A toy robot's right forearm is a hollow shell in two halves; design the one nearer the body. Datum is the elbow axis; depth counts from the split plane, z runs up the arm.

Elbow: the upper arm's cheek, 8.3 mm in radius, lies beside this half at depth 7.3. From it a 7.6 mm journal enters on the axis, with a stop lug beside it: radius 7.6 mm, 30 degrees wide, 1.8 mm deep, its middle 20 degrees forward of straight down the upper arm. The elbow must bend forward from 0 to 60 degrees.

Wrist, at z = -36: the hand has a 6 mm stem, then a 9 mm flange whose underside is 3.05 mm inside the forearm's end. A ring with 1.5 mm cord goes under the flange for friction.

The outer half brings a tongue 1.2 mm deep, a 4.2 mm post for a 2.3 mm screw at z = -27.3, and a 2 mm peg at z = -19. Past the split plane the post reaches 1.3 mm and the peg 2.5 mm. The hand may be forced with 10 N, 66 mm from the elbow. 100,000 are needed yearly.

Most of this half is set by its two joints. At the elbow it ends in a knuckle of 8 mm radius that fits beside the cheek. A 7.95 mm hole runs on the journal. Next to it a window of 8 mm radius spans 90 degrees: the lug's 30 plus the 60 that the elbow bends. Its ends are the stops. A 10 N push at the hand puts about 116 N on some 6.5 mm² of wall, or 18 MPa, which is the highest load here and acceptable for ABS.

At the wrist, half of a 6.25 mm hole closes round the stem. The end wall is 1.8 mm thick, so the ring is squeezed into 1.25 mm. The hand needs no fastener of its own, because the flange is trapped.

One sunk screw near the wrist, one peg socket and a rebate for the tongue close the seam. The screw enters from the body side, out of view. The ABS half is drawn sideways without slides and gated at the rear seam.

The part in FreeCAD (millimetres):

```python
"""Right forearm inner."""

import math
import FreeCAD as App
import Part
from FreeCAD import Vector

SIDE = -1  # the inner half lies on the -x side of the parting
WALL = 1.8
SEAM = 0.15  # each shell's rim stands this far off the parting, which gives the seam its line; the bosses bear
LIP, LIP_LAND, LIP_PLAY = 1.2, 0.88, 0.06  # the step that closes a seam: the tongue's reach past the parting, the wall outside it, and the room between
PAST = 2  # notches and rooms run this far past the parting, through the tongue
LEAN = 0.03  # draft of the skins, mm a mm
DRAFT = 0.7  # of bosses, ribs and bores, degrees
FAR = 40  # beyond any shell
PLAY, END_PLAY = 0.25, 0.4  # between moulded pieces that run on each other; along a shaft, where several sizes add up
SEAT = 0.05
LEAD_IN = 0.3
CLEAR_D, PILOT_L = 2.6, 19  # for 2.3 mm tapping screws; the deepest core pin
WELL_D, WELL_WALL, WELL_FLOOR = 5.2, 1.2, 1.5
POST_D, SPIGOT, POST_TIP = 4.2, 1.0, 1.3  # a post reaches POST_TIP past the parting, SPIGOT deep into the socket under its screw
PEG_D, PEG_L, PEG_BOSS_D = 2.0, 2.5, 4.0
FOREARM_L = 36
ELBOW_BEND = (0, 60)


def bevelled(at, low, high, out, bevel, lean=2 * LEAN):
    """A row from low to high across, that stands out by out; bevel: its facets (at low, at high, outward)."""
    flank = out - bevel[2]
    return at, ((low, 0), (low + lean * flank, flank), (low + bevel[0], out), (high - bevel[1], out), (high - lean * flank, flank), (high, 0))


FOREARM = (bevelled(-FOREARM_L, -7.5, 7.5, 8.3, (3, 3, 3)), bevelled(-28, -9.5, 9, 9.5, (3.3, 3.3, 3)), bevelled(-19, -12.5, 11.5, 12.2, (4, 4, 3.8)),
           bevelled((-5, -11), -13, 12.5, 12.5, (4, 4, 3.8)), bevelled((-0.5, -7.5), -11, 10, 11, (3.5, 3.5, 3.3)))
BLEND, EDGE = (1, 4, 5, 1, 1), 0.9  # blends at the rows and in the section
ENDS, TAPER = (0.3, 0.3), 0.6  # the ends' bevels and lean
ELBOW_R = 8
ELBOW_X = 7.3
CHEEK_R = 8.3
ELBOW_LUG_R = 7.6
ELBOW_LUG = 30
ELBOW_LUG_AT = 290
FOREARM_THROAT = ((-5.6, -10), (3.6, -10), (3.6, -2), (-5.6, -2))  # joins the rooms of forearm and knuckle
FOREARM_SCREW = (0, -27.3)
FOREARM_PEG = (0, -19)
WRIST_D = 6
WRIST_FLANGE_D = 9


def mix(a, b, t):
    return a + (b - a) * t


def rounded(points, backs, closed):
    """Straights and parabolic blends along a polygon; backs: the share of each side that the blends at its start and its end take."""
    count, spans = len(points), []
    for i in range(count if closed else count - 1):
        a, b = points[i], points[(i + 1) % count]
        if closed or i:
            spans.append((mix(a, points[i - 1], backs[i - 1][1]), a, mix(a, b, backs[i][0])))
        if sum(backs[i]) < 0.999:
            spans.append((mix(a, b, backs[i][0]), mix(b, a, backs[i][1])))
    return spans


def shares(length, first, second):
    """What two blends take of a side; if little would be left between them, they meet."""
    a, b = min(first / length, 0.5), min(second / length, 0.5)
    return (a / (a + b), b / (a + b)) if a and b and a + b > 0.85 else (a, b)


def mitres(outline):
    """For each corner of a polygon, the step that moves both its sides in by 1."""
    points = [Vector(p[0], p[1], 0) for p in outline]
    sides = list(zip(points, points[1:] + points[:1]))
    up = Vector(0, 0, math.copysign(1, sum(p.cross(q).z for p, q in sides)))
    normals = [up.cross(b - a).normalize() for a, b in sides]
    return [(m + n) * (1 / (1 + m.dot(n))) for m, n in zip(normals[-1:] + normals, normals)]


def cage():
    """The form's contours, from the parting outward: each runs up one side of the rows and down the other."""
    rows = [[Vector(mix(*(at if isinstance(at, tuple) else (at, at)), (a - section[0][0]) / (section[-1][0] - section[0][0])), a, out) for a, out in section] for at, section in FOREARM]
    levels, flanks = len(rows[0]) // 2, [(row[1] - row[0], row[-2] - row[-1]) for row in rows]
    for end, inner in ((0, 1), (-1, -2)):  # the ends lean in too
        rows[end] = [mix(p, q, (2 * LEAN * p.z + ENDS[end] * (1 < k < 2 * levels - 2)) * TAPER / abs(q.x - p.x)) for k, (p, q) in enumerate(zip(rows[end], rows[inner]))]
    contours = [[row[k] for row in rows] + [row[-1 - k] for row in rows[::-1]] for k in range(levels)]
    flanks = [low for low, _ in flanks] + [high for _, high in flanks[::-1]]
    for i, (p, way, flank) in enumerate(zip(contours[0], mitres(contours[0]), flanks)):
        if i % len(rows) not in (0, len(rows) - 1):
            contours[1][i] = p + way * abs(flank.y) + Vector(0, 0, flank.z)
    return contours


def spine(contour):
    half = [mix(p, q, 0.5) for p, q in zip(contour[:len(contour) // 2], contour[::-1])]
    half[0], half[-1] = mix(half[0], half[1], 0.25), mix(half[-1], half[-2], 0.25)
    return half + half[::-1]


def sunk(contours, depth):
    """The contours moved in, so that every facet between them sinks by depth."""
    net, count, moved = contours + [spine(contours[-1])], len(contours[0]), []
    for k in range(1, len(contours)):
        moved.append([])
        for i, p in enumerate(net[k]):
            around = (net[k][(i + 1) % count] - p, net[k + 1][i] - p, net[k][i - 1] - p, net[k - 1][i] - p)
            normals = [around[j].cross(around[(j + 1) % 4]).normalize() for j in range(4)]
            step = sum(normals, Vector()).normalize()
            for _ in range(12):
                step = step + sum([n * (1 - n.dot(step)) for n in normals], Vector()) * 0.4
            moved[-1].append(p - step * depth)
    return [[Vector(p.x, p.y, 0) - way * (LEAN * p.z) for p, way in zip(moved[0], mitres(moved[0]))]] + moved


def rim_blends():
    """What the blends take of each side of a form's contours."""
    rim, rows = cage()[0], len(FOREARM)
    up = [shares(((rim[i + 1] - rim[i]).Length + (rim[-2 - i] - rim[-1 - i]).Length) / 2, BLEND[i], BLEND[i + 1]) for i in range(rows - 1)]
    tips = [(min(BLEND[i] / (rim[i] - rim[-1 - i]).Length, 0.4),) * 2 for i in (rows - 1, 0)]
    return [*up, tips[0], *(pair[::-1] for pair in up[::-1]), tips[1]]


def bezier_outline(spans):
    """The flat face within a closed row of Bezier curves."""
    edges = []
    for span in spans:
        curve = Part.BezierCurve()
        curve.setPoles(list(span))
        edges.append(curve.toShape())
    return Part.Face(Part.Wire(edges))


def bezier_patch(poles):
    u, v = len(poles), len(poles[0])
    surface = Part.BSplineSurface()
    surface.buildFromPolesMultsKnots(poles, [u, u], [v, v], [0.0, 1.0], [0.0, 1.0], False, False, u - 1, v - 1)
    return surface.toShape()


def skin(depth=0.0):
    """Lofts half a body through its rows, flat on the parting, with every crease blended; depth sinks the surface."""
    contours, rows, around = cage(), len(FOREARM), rim_blends()
    radii = (0, *(EDGE,) * (2 * len(contours) - 2), 0)
    net, outward = contours + [spine(contours[-1])], []
    for flank in (range(rows), range(rows, 2 * rows)):
        lengths = [sum((b[i] - a[i]).Length for i in flank) / rows for a, b in zip(net, net[1:])]
        outward.append([(min(radii[k] / length, 0.42), min(radii[k + 1] / length, 0.42) if k < len(contours) - 1 else 0) for k, length in enumerate(lengths)])
    if depth:
        contours = sunk(contours, depth)
        net = contours + [spine(contours[-1])]
    ribs = [rounded([Vector(SIDE * c[i].z, c[i].y, c[i].x) for c in net], outward[i >= rows], False)[:-1] for i in range(2 * rows)]
    for rib in ribs:  # a skin stops at the seam; a room runs on past it
        foot, top = rib[0]
        rib[0] = (mix(foot, top, (-PILOT_L / 2 if depth > 0 else SEAM) / abs(top.x)), top)
    faces = []
    for band in zip(*ribs):
        curves = [rounded(list(points), around, True) for points in zip(*band)]
        faces += [bezier_patch([list(span) for span in patch]) for patch in zip(*curves)]
    top = curves[-1]
    faces += [bezier_patch([list(a), list(b[::-1])]) for a, b in zip(top[:len(top) // 2 - 1], top[-2::-1])]
    faces.append(bezier_outline(rounded([rib[0][0] for rib in ribs], around, True)))
    shell = Part.makeCompound(faces)
    shell.sewShape()
    return Part.Solid(shell.Shells[0])


def point(axis, at, along):
    """A place on the plane square to the x or z axis, with the two other axes in their usual order: (y, z) or (x, y)."""
    return Vector(along, at[0], at[1]) if axis == "X" else Vector(at[0], at[1], along)


def inset(outline, by):
    """A polygon with each side moved in by so much."""
    return [(p[0] + way.x * by, p[1] + way.y * by) for p, way in zip(outline, mitres(outline))]


def prism(axis, outline, start, end, draft=0.0):
    """A polygon extruded along an axis; it narrows toward the end by the draft, in degrees."""
    narrow, wires = abs(end - start) * math.tan(math.radians(draft)), []
    for along, corners in ((start, outline), (end, inset(outline, narrow))):
        points = [point(axis, p, along) for p in corners]
        wires.append(Part.makePolygon(points + points[:1]))
    return Part.makeLoft(wires, True, True) if draft else Part.Face(wires[0]).extrude(point(axis, (0, 0), end - start))


def turned(axis, at, profile, turn=37):
    """A profile of (radius, along) revolved about an axis through a point; turn: the angle at which its round faces close."""
    points = [point(axis, (at[0] + r, at[1]), along) for r, along in profile]
    face = Part.Face(Part.makePolygon(points + points[:1]))
    base, way = point(axis, at, 0), point(axis, (0, 0), 1)
    return face.revolve(base, way, 360).rotated(base, way, turn)


def pin(axis, at, d, start, end, draft=DRAFT, tip=0.0, turn=37):
    """A round boss or core pin, d across at its end and wider toward its start; tip: a chamfer at the end, or a flare if negative."""
    root, way = d / 2 + abs(end - start) * math.tan(math.radians(draft)), math.copysign(1, end - start)
    nose = [(d / 2, end - way * abs(tip)), (d / 2 - tip, end)] if tip else [(d / 2, end)]
    return turned(axis, at, [(0, start), (root, start), *nose, (0, end)], turn)


def polar(radius, angle, centre=(0, 0)):
    return centre[0] + radius * math.cos(math.radians(angle)), centre[1] + radius * math.sin(math.radians(angle))


def sector(radius, start, end, centre=(0, 0)):
    return [centre] + [polar(radius, mix(start, end, k / 6), centre) for k in range(7)]


def clipped(shape, depth=WALL / 2):
    """What of a boss or rib lies under a skin."""
    return shape.common(skin(depth))


def seam_plate(depth, start, end):
    """A shell's outline on the parting, moved in by depth, and extruded along the pull."""
    knuckle = pin("X", (0, 0), 2 * ELBOW_R - 2 * depth, start, end, 0, turn=270)
    contours = cage()
    corners = [Vector(start, p.y, p.x) for p in (mix(a, b, depth / WALL) for a, b in zip(contours[0], sunk(contours, WALL)[0]))]
    plate = bezier_outline(rounded(corners, rim_blends(), True)).extrude(Vector(end - start, 0, 0))
    return knuckle.fuse(plate).removeSplitter()


def lip_rebate():
    """The rebate for the other half's tongue; the room is cut afterwards."""
    plate = seam_plate(LIP_LAND, SEAM, -LIP - LIP_PLAY)
    return plate.cut(pin("X", (0, -FOREARM_L), WRIST_FLANGE_D + 1, -PAST, PAST, 0))


def well(axis, at):
    """The boss and the hollow for a screw; joint: where the other half's post ends in its socket."""
    joint = SIDE * POST_TIP
    seat, mouth, flare = joint + SIDE * WELL_FLOOR, joint - SIDE * SPIGOT, FAR * math.tan(math.radians(DRAFT))
    hollow = turned(axis, at, [(0, mouth - SIDE), (POST_D / 2 + 0.1 + LEAD_IN, mouth - SIDE), (POST_D / 2 + 0.1 + LEAD_IN, mouth), (POST_D / 2 + 0.1, mouth + SIDE * LEAD_IN), (POST_D / 2 + SEAT, joint),
                               (CLEAR_D / 2, joint), (CLEAR_D / 2, seat), (WELL_D / 2, seat), (WELL_D / 2 + flare, seat + SIDE * FAR), (0, seat + SIDE * FAR)])
    return pin(axis, at, WELL_D + 2 * WELL_WALL, SIDE * FAR, mouth, tip=LEAD_IN), hollow


def socket(axis, at, d, mouth, floor, draft=DRAFT):
    """A blind hole with a lead-in; it is d across at PEG_L inside its mouth."""
    way, slope = math.copysign(1, floor - mouth), math.tan(math.radians(draft))
    wide = d / 2 + PEG_L * slope
    return turned(axis, at, [(0, mouth - way * 0.02), (wide + 0.2, mouth - way * 0.02), (wide, mouth + way * 0.2), (wide - abs(floor - mouth) * slope, floor), (0, floor)])


def screw_well(at):
    boss, hollow = well("X", at)
    return clipped(boss), hollow


def dowel(at):
    """The boss with the socket for a locating peg; the bosses bear on each other at the parting."""
    boss = clipped(pin("X", at, PEG_BOSS_D, SIDE * FAR, 0))
    return boss, socket("X", at, PEG_D, 0, SIDE * 4 * PEG_D)


def forearm_body(depth):
    """With the elbow's knuckle, less the pocket for the upper arm's cheek."""
    parts = [pin("X", (0, 0), 2 * (ELBOW_R - depth), -SIDE * PAST if depth else SIDE * SEAM, SIDE * (ELBOW_X + 0.4), turn=270)]
    if depth:
        parts.append(prism("X", FOREARM_THROAT, -SIDE * PAST, SIDE * (ELBOW_X + 0.4), DRAFT))
    body = skin(depth).fuse(parts).removeSplitter()
    return body.cut(pin("X", (0, 0), 2 * (CHEEK_R + 0.55 + depth), SIDE * FAR, SIDE * (ELBOW_X - depth), 1.5))


def forearm_notch():
    return pin("Z", (0, 0), WRIST_D + PLAY, -FOREARM_L - 1, -FOREARM_L + WALL + 0.8, 0)


def lug_way(start):
    """The window in the inner half that the elbow's stop lug swings in."""
    return prism("X", sector(ELBOW_LUG_R + END_PLAY, ELBOW_LUG_AT - ELBOW_LUG / 2 - ELBOW_BEND[1], ELBOW_LUG_AT + ELBOW_LUG / 2 - ELBOW_BEND[0]), start, WALL + 0.2 - ELBOW_X)


def forearm():
    wall = (SIDE * (ELBOW_X - WALL - 0.2), SIDE * (ELBOW_X + 0.01))
    holes = [pin("X", (0, 0), WELL_D + 2 * WELL_WALL + 0.1 + PLAY, *wall, 0, -0.2, turn=270), lug_way(wall[1])]
    half = forearm_body(0).cut(lip_rebate())
    half = half.cut([forearm_body(WALL), forearm_notch(), *holes])
    screw_boss, screw_hollow = screw_well(FOREARM_SCREW)
    peg_boss, peg_hollow = dowel(FOREARM_PEG)
    half = half.fuse([screw_boss, peg_boss]).removeSplitter()
    return half.cut([screw_hollow, peg_hollow])


result = forearm()
Part.show(result)
```
